This part joins the drive wheel, gearbox and suspension arm of a store robot, and keeps wheel load off the gearbox. Use one design for left and right.

Origin: centre of the gearbox face, z outward along the axle, x forward.

- Gearbox: size 60, its face 59 mm round, 40 mm spigot 3 long, four M5 threads on a 52 mm circle, at 45° to x.
- Axle: 26 mm collar up to z 38, then two 6004 bearings (20 × 42 × 12) with 10 between them. The wheel's middle is at z 102, its inner face at z 82.
- Suspension arm: 25 mm plate ending at z 0, with M6 clearance holes at x 43.5, y 0 and ±22, and dowel seats at y ±11.
- Roller at x −46 on the inner side: 8 mm plain shank 10 long, then M8 × 10. A moving lever works on it, its face at z 0, reaching forward to x −37.
- A rubber stop meets the underside, 30 below the axle.

Wheel load 400 N with shocks, torque 12 N m. 600 a year.

Both bearing seats and the gearbox spigot must line up, and the roller must stand parallel to them, so everything is milled in one piece of 6061. The outline is symmetrical about the axle's level, which lets the same block serve both sides.

It is 72 mm long. A 40 mm bore takes the spigot and clears the collar. At z 38 it opens to 42.03 mm, where the outer rings slide in against the 1 mm step and are bonded. The outer bearing sees 400 × 58/22 = 1,055 N, modest for a 6004.

The nose runs forward to x 54 for three M6 threads and two 6 mm dowels. Wheel load and torque together put 29 N m on the dowels, 22 mm apart: 1,340 N each, or 22 MPa over the 10 mm that sits in the block.

The tail narrows round the roller's seat, reamed 8 mm for 11 mm and tapped M8 behind. Behind x −27 the inner face is cut back 2 mm so the lever moves free. Four 5.5 mm holes let long M5 screws reach the gearbox.

The part in CadQuery (millimetres):

```python
"""Bearing block."""

from math import radians, sqrt, tan
import cadquery as cq

PITCH = {3: 0.5, 4: 0.7, 5: 0.8, 6: 1.0, 8: 1.25}
TAP_DRILL = {3: 2.5, 4: 3.3, 5: 4.2, 6: 5.0, 8: 6.8}
CLEAR = {3: 3.4, 4: 4.5, 5: 5.5, 6: 6.6, 8: 9.0}
GEAR_SIZE = 60
GEAR_PILOT = 40
GEAR_PCD = 52
BEARING_W = 12
SPACER_L = 10
HOUSING_D = 42.03
SHOULDER = 38
BLOCK_L = SHOULDER + 2 * BEARING_W + SPACER_L
BLOCK_NOSE = 54
BLOCK_CORNER = 6
BLOCK_BOLT_X = 43.5
BLOCK_THREAD = 17
DOWEL_D = 6
BLOCK_BOLTS, BLOCK_DOWELS = [(BLOCK_BOLT_X, y) for y in (-22, 0, 22)], [(BLOCK_BOLT_X, y) for y in (-11, 11)]
LEAD_IN = 0.5
ROLLER_X = -46
ROLLER_SHANK = 10
ROLLER_SEAT, ROLLER_THREAD = ROLLER_SHANK + 1, 12  # reamed 8 H7 for the shank, and tapped behind that
BLOCK_TAIL, BLOCK_STEP, BLOCK_STEP_X = 12, 2, -27  # round the roller's stud, and set back from the moving lever


def turned_profile(points):
    """A round solid about Z from its (radius, z) points."""
    return cq.Workplane("XZ").polyline(points).close().revolve(360, (0, 0), (0, 1))


def drilled(d, depth, drill, drill_depth):
    """A hole going up from z = 0, d wide to depth, with the pointed end of its drill behind that."""
    return turned_profile([
        (0, 0),
        (d / 2, 0),
        (d / 2, depth),
        (drill / 2, depth),
        (drill / 2, drill_depth),
        (0, drill_depth + drill / 2 / tan(radians(59))),
    ])


def drill_depth(d, thread):
    return thread + 3 * PITCH[d]


GEAR_BOLT_SIDE = GEAR_PCD / sqrt(2)
DOWEL_DEPTH = 11


def block_outline():
    half = GEAR_SIZE / 2
    side = [(BLOCK_NOSE, half), (BLOCK_CORNER - half, half), (ROLLER_X - BLOCK_TAIL, BLOCK_TAIL - 4)]
    return side + [(x, -y) for x, y in side[::-1]]


block = (
    cq.Workplane("XY")
    .polyline(block_outline())
    .close()
    .extrude(BLOCK_L)
    .edges("|Z")
    .fillet(BLOCK_CORNER)
)

step = (
    cq.Workplane("XY")
    .box(GEAR_SIZE, GEAR_SIZE, BLOCK_STEP, centered=(False, True, False))
    .translate((BLOCK_STEP_X - GEAR_SIZE, 0, 0))
)
block = block.cut(step)

roller_hole = drilled(8, ROLLER_SEAT + ROLLER_THREAD, TAP_DRILL[8], ROLLER_SEAT + drill_depth(8, ROLLER_THREAD))
block = block.cut(roller_hole.translate((ROLLER_X, 0, BLOCK_STEP)))

bore = turned_profile([
    (0, 0),
    (GEAR_PILOT / 2 + LEAD_IN, 0),
    (GEAR_PILOT / 2, LEAD_IN),
    (GEAR_PILOT / 2, SHOULDER),
    (HOUSING_D / 2, SHOULDER),
    (HOUSING_D / 2, BLOCK_L - LEAD_IN),
    (HOUSING_D / 2 + LEAD_IN, BLOCK_L),
    (0, BLOCK_L),
])
block = block.cut(bore)

gear_bolts = (
    cq.Workplane("XY")
    .rarray(GEAR_BOLT_SIDE, GEAR_BOLT_SIDE, 2, 2)
    .circle(CLEAR[5] / 2)
    .extrude(BLOCK_L)
)
block = block.cut(gear_bolts)

bolt_hole = drilled(6, BLOCK_THREAD, TAP_DRILL[6], drill_depth(6, BLOCK_THREAD))
for x, y in BLOCK_BOLTS:
    block = block.cut(bolt_hole.translate((x, y, 0)))

dowel_hole = drilled(DOWEL_D, DOWEL_DEPTH, DOWEL_D - 0.2, DOWEL_DEPTH + 1)
for x, y in BLOCK_DOWELS:
    block = block.cut(dowel_hole.translate((x, y, 0)))

result = block
```
